A motor cable runs inside a conveyor's side rail, close to the moving belt, and leaves through the rail's top flange. This part guards its last stretch.

- Datum: x inward from the web's inner face, y from the section's start, z from the rail's top.
- The cable is 9 mm across and bends to no less than 36 mm radius. It arrives from a clip at x = 7, y = 75, z = −90.
- The exit gland is at x = 17, y = 900. Its thread ends at z = −10, and its 5 mm locknut goes on from the side.
- Each end takes a nylon bush: plug 17 across and 10 long, collar 2.
- Keep clear of the belt's edge at x = 44, a slot in the web from y = 915, and nuts 22 across at y = 840, z = −19 and −116.
- Cross ties reach down to z = −38.
- The rail is S235, powder coated after welding.
- Make 60 a year.

A closed tube keeps the cable off the belt even if it hangs slack. I use S235 tube, 20 × 1.5, which can be tacked to the rail's web and coated with it. Its bore of 17 takes the bushes.

The tube runs 730 along the web and turns up once, rising 70. The bend's radius is 40 on the axis. A cable lying against the inside of the bend sits 4 mm nearer the centre, at 36, which is just its limit. Beyond the bend, 30 mm stays straight for the bush.

One flat bend is enough. The run lies 10 from the web and the gland 17, so the tube is fitted with its riser leaning 5.7° inward: 70 × sin 5.7° = 7. The mouth then ends 10 below the gland's thread. The bush's collar takes 2 mm of that, and its tilted edge 1 mm more, so 7 mm remains for the 5 mm locknut to enter from the side.

The part in build123d (millimetres):

```python
"""Head conduit. The origin is the middle of the tube's start, which lies at x = 10, y = 170, z = -90 in the rail. Here z runs along the rail and +x is up; the riser's lean is given when the tube is fitted"""

from build123d import *

CONDUIT_D = 20
CONDUIT_T = 1.5
HEAD_CONDUIT_FROM = 170
ELBOW_R, ELBOW_RISE = 40, 70  # the head conduit turns up to its gland
HEAD_GLAND_S = 900
ELBOW_AT = HEAD_GLAND_S - HEAD_CONDUIT_FROM

with BuildPart() as conduit:
    with BuildLine(Plane.XZ):
        FilletPolyline((0, 0), (0, ELBOW_AT), (ELBOW_RISE, ELBOW_AT), radius=ELBOW_R)
    with BuildSketch():
        Circle(CONDUIT_D / 2)
        Circle(CONDUIT_D / 2 - CONDUIT_T, mode=Mode.SUBTRACT)
    sweep()

result = conduit.part
```
